This carriage joins a belt-driven guide to the work table of a glue robot, passing round a fixed drip cover. Datum: u along and v across from the carriage's middle on the rail, w up from the rail's seat.

- Two guide blocks, 32 wide, centred at u ±21.5, tops at w 16, M3 threads on 20 x 25.
- Cover: v ±59, top w 25, underside w 23, skirts down to w 12.5, inner beads from v ±51.25. Trough below: ribs to w 6.7 at v ±41 to 49, lips to w 3 at v ±59.
- Table: underside w 34, 5.5 mm holes at u ±28, v ±65, locating holes 4.02 at u 0, v ±65.
- Belt: back at v 19.65, held by a 42 mm jaw with a 30 degree slope through v 29, w 16, M3 threads at u ±13, v 25.5. Its returning run passes at v 38 to 40.35, w 5 to 14.
- Buffers, 15 across, meet both ends at v -15.5, w 13.5; carriage length 92.
- Home flag: holes at u ±7, v -25.5.
- Loads: 80 N at the table's edge, v 96; belt 100 N.
- Glue drips; 600 a year.

The load path has to leave the trough under the cover's skirts and come up outside them. I mill it in one piece from 6061-T6 plate, because joints in that path would add height where there is none.

A 6 mm bridge lies on the blocks, 1 mm under the cover. Legs drop at its edges, wings 7.5 mm thick pass out with 1 mm above and below, and cheeks 10 mm wide rise to the table, 1 mm off the cover's sides.

With 80 N at v 96 the near cheek carries 80 x 161 / 130 = 99 N. Even if the whole bridge were only 4 mm thick, as it is at its recess, bending beside the block would be about 20 MPa.

A rib under the bridge lies against the blocks' flank on one side and the belt's back on the other. The sloped wall opposite tightens the jaw. Noses 3 mm thick extend the end faces down, so that the whole buffer meets metal. Pressed dowels place the table.

The model, in CadQuery:

```python
"""Y carriage."""

import math
import cadquery as cq

PITCH = {3: 0.5, 4: 0.7, 5: 0.8, 8: 1.25}
CLEAR = {3: 3.4, 4: 4.5, 5: 5.5, 8: 9}
COUNTERBORE = {3: 6.5, 4: 8, 5: 10}
SINK = {3: 3.2, 4: 4.3, 5: 5.2}
DOWEL_IN = 6
DOWEL_PRESS = 3.98
BLOCK_W = 32
BLOCK_TOP = 16
BLOCK_HOLES = (20, 25)
BLOCK_U = 21.5
CARRIAGE_L, CARRIAGE_TOP = 92, 22
RIB_W, NOSE_T, RECESS, RECESS_U, RECESS_V, RECESS_R = 4, 3, 2, 22, (17, 43), 6.2  # under a carriage; the recess serves the other axes, whose carriages pass over a pulley: this one meets its buffer 8 short of its own
BELT_V = 30
BELT_PITCH = 3
TEETH = 20
BELT_BACK = 0.8
PITCH_R = TEETH * BELT_PITCH / (2 * math.pi)
RIB_V = BELT_V - PITCH_R - BELT_BACK  # the rib that the belt's back lies on
WEDGE, WEDGE_V, WEDGE_OUT, RIB_LEAD = 30, 29, 37, 1  # the slope that the jaw rides up on: its angle, root and outer face
JAW_L = 42
JAW_SCREW_U, JAW_SCREW_V, JAW_SCREW_HOLE = 13, 25.5, 3.8  # the hole lets the jaw close
BUFFER_V = -15.5
BUFFER_D = 15
FLAG_HOLE_V = 7
FLAG_HOLE_U = 7
FLAG_U, FLAG_V = 0, -32.5

FLAG_HOLES = [(FLAG_U + k * FLAG_HOLE_U, FLAG_V + FLAG_HOLE_V) for k in (-1, 1)]
BLOCK_SCREWS = [(b * BLOCK_U + i * BLOCK_HOLES[0] / 2, k * BLOCK_HOLES[1] / 2) for b in (-1, 1) for i in (-1, 1) for k in (-1, 1)]
JAW_SCREWS = [(k * JAW_SCREW_U, JAW_SCREW_V) for k in (-1, 1)]
Y_LEG, Y_LEG_W, Y_WING_V, Y_WING_W, Y_CHEEK, Y_CHEEK_TOP = (44, 50.5), 8, 50, (4, 11.5), (60, 70), 34
TABLE_SCREWS = [(i * sum(Y_CHEEK) / 2, k * 28) for i in (-1, 1) for k in (-1, 1)]
TABLE_DOWELS = [(i * sum(Y_CHEEK) / 2, 0) for i in (-1, 1)]


def level(z):
    return cq.Workplane("XY", origin=(0, 0, z))


def tapped(places, m, depth):
    """A blind thread, with its core hole three pitches deeper."""
    return places.cboreHole(m - PITCH[m], m, depth, depth + 3 * PITCH[m])


def reamed(places, d, depth):
    """A blind hole for a dowel that goes in so deep, with its drilled core."""
    return places.cboreHole(round(d - 0.2, 1), d, depth + 0.5, depth + 2)


def wedge_v(w):
    """Where the carriage's slope lies at the height w."""
    return WEDGE_V + (BLOCK_TOP - w) * math.tan(math.radians(WEDGE))


def carriage_lugs():
    """What hangs under a carriage: a nose for each buffer, and the lug that takes the belt."""
    height = BLOCK_TOP - RIB_W
    noses = (
        level(RIB_W)
        .pushPoints([(k * (CARRIAGE_L - NOSE_T) / 2, BUFFER_V) for k in (-1, 1)])
        .rect(NOSE_T, BUFFER_D)
        .extrude(height)
    )
    lug = (
        level(RIB_W)
        .center(0, (BLOCK_W / 2 + WEDGE_OUT) / 2)
        .rect(JAW_L, WEDGE_OUT - BLOCK_W / 2)
        .extrude(height)
    )
    return noses.union(lug)


def pulley_recess():
    return (
        cq.Workplane("XY", origin=(RECESS_U, RECESS_V[0], BLOCK_TOP))
        .box(CARRIAGE_L / 2 + 2 * RECESS_R - RECESS_U, RECESS_V[1] - RECESS_V[0], RECESS, centered=False)
        .edges("|Z")
        .fillet(RECESS_R)
    )


def machine_carriage(body):
    """The underside and the holes that all carriages share. The guide blocks lie against one flank of the rib, the belt's back against the other."""
    lead, foot = RIB_LEAD * math.tan(math.radians(WEDGE)), RIB_W + RIB_LEAD
    groove = [(RIB_V - lead, RIB_W), (wedge_v(RIB_W), RIB_W), (WEDGE_V, BLOCK_TOP), (RIB_V, BLOCK_TOP), (RIB_V, foot)]
    lead_in = [(BLOCK_W / 2, RIB_W), (BLOCK_W / 2 + lead, RIB_W), (BLOCK_W / 2, foot)]
    body = body.union(carriage_lugs())
    for section in (groove, lead_in):
        body = body.cut(cq.Workplane("YZ").polyline(section).close().extrude(JAW_L / 2, both=True))
    body = body.cut(pulley_recess())

    top, depth = level(CARRIAGE_TOP), CARRIAGE_TOP - BLOCK_TOP
    body = body.copyWorkplane(top).pushPoints(BLOCK_SCREWS).cboreHole(CLEAR[3], COUNTERBORE[3], SINK[3], depth)
    body = body.copyWorkplane(top).pushPoints(JAW_SCREWS).cboreHole(JAW_SCREW_HOLE, COUNTERBORE[3], SINK[3], depth)
    return body.copyWorkplane(top).pushPoints(FLAG_HOLES).hole(3, depth)


def y_carriage_section():
    """A bridge over the guide blocks, whose wings pass under the cover's skirts and rise beside them."""
    half = [
        (Y_LEG[0], BLOCK_TOP),
        (Y_LEG[0], Y_LEG_W),
        (Y_WING_V, Y_LEG_W),
        (Y_WING_V, Y_WING_W[0]),
        (Y_CHEEK[1], Y_WING_W[0]),
        (Y_CHEEK[1], Y_CHEEK_TOP),
        (Y_CHEEK[0], Y_CHEEK_TOP),
        (Y_CHEEK[0], Y_WING_W[1]),
        (Y_LEG[1], Y_WING_W[1]),
        (Y_LEG[1], CARRIAGE_TOP),
    ]
    return half + [(-v, w) for v, w in reversed(half)]


carriage = cq.Workplane("YZ").polyline(y_carriage_section()).close().extrude(CARRIAGE_L / 2, both=True)
carriage = machine_carriage(carriage)
cheek_top = level(Y_CHEEK_TOP)
carriage = tapped(carriage.copyWorkplane(cheek_top).pushPoints([(y, x) for x, y in TABLE_SCREWS]), 5, 10)
carriage = reamed(carriage.copyWorkplane(cheek_top).pushPoints([(y, x) for x, y in TABLE_DOWELS]), DOWEL_PRESS, DOWEL_IN)

result = carriage
```
